- Passes heat between a thermoelectric module and a removable tube block, and stays in the unit when the block comes out.
- Datum: centre of the lower face.
- Below: module, 40 x 40, centred. Four M3 screws from below at (±31, ±11.4) pull with 350 N each and reach 4.5 mm in.
- Above: block, 70 x 46, held by two M3 screws at (-21, -7.5) and (21, 7.5), also 4.5 mm in.
- Around: a plastic bay, 70.8 x 46.8. Sealant is poured into the gap.
- From the front edge, at the lower face: a sensor 2.8 x 10 at x = -24.2 and a thermal cut-out 7 x 15 x 3.2 at x = 24.2.
- 0 to 100 °C. Water stands on top at times and must not get through.
- Yearly need: 3,000.

Heat has to spread from a 40 mm module to a 70 mm block, so this is a solid aluminium plate, 69 x 45 x 8 mm. It leaves 0.9 mm a side for the sealant.

The thickness comes from the threads. They are 5.4 mm deep in holes of 6.4 mm at full diameter. The program draws these flat-ended, but the point of a 2.5 mm drill goes 0.75 mm deeper. Holes of 7.2 mm would leave only 0.05 mm of metal there, and water might break through. Holes of 6.4 mm leave 0.85 mm beyond the point, room for the tap's lead, and enough thread for screws that reach 4.5 mm in. Every hole is safely blind, so no screw opens a way for water.

Sensor and cut-out lie in pockets open to the front edge, 2.9 and 3.3 mm deep. Both pockets are outside the module's area and take nothing from its contact face.

Milling from flat bar gives both faces flat to 0.05 mm, which keeps the grease film thin. Anodising protects the plate from standing water.

CAD program (build123d, mm):

```python
"""Carrier."""

from build123d import *

M3 = 3
PITCH_X, PITCH_Y = 14, 15
BLOCK_SCREWS = [(s * 1.5 * PITCH_X, s * PITCH_Y / 2) for s in (-1, 1)]
CARRIER_L, CARRIER_W, CARRIER_T, CARRIER_R = 69, 45, 8, 2
BLIND_THREAD, BLIND_DRILL = 5.4, 6.4  # blind, to keep water from getting through the carrier; the drill's point, not drawn, goes 0.75 deeper
FIN_PITCH = 3.8
CLAMPS = [(x, y * FIN_PITCH) for x in (-31, 31) for y in (-3, 3)]
POCKET_X = 24.2  # sensor on the left, cut-out on the right
SENSOR_D, SENSOR_L = 2.8, 10
CUTOUT_W, CUTOUT_L, CUTOUT_T, BOND = 7, 15, 3.2, 0.1
POCKETS = [(-POCKET_X, SENSOR_D + 2 * BOND, SENSOR_L + 2, SENSOR_D + BOND), (POCKET_X, CUTOUT_W + 2 * BOND, CUTOUT_L + 2, CUTOUT_T + BOND)]  # x, width, length, depth


def spots(points, z, plane=Plane.XY, down=False):
    return [plane.location * Pos(x, y, z) * Rot(180 * down, 0, 0) for x, y in points]


with BuildPart() as p:
    with BuildSketch():
        RectangleRounded(CARRIER_L, CARRIER_W, CARRIER_R)
    extrude(amount=CARRIER_T)
    with Locations(spots(BLOCK_SCREWS, CARRIER_T) + spots(CLAMPS, 0, down=True)):
        CounterBoreHole(2.5 / 2, M3 / 2, BLIND_THREAD, BLIND_DRILL)
    for x, width, length, depth in POCKETS:
        with BuildSketch():
            with Locations((x, -CARRIER_W / 2)):
                RectangleRounded(width, 2 * length, 1.4)
        extrude(amount=depth, mode=Mode.SUBTRACT)

result = p.part
```
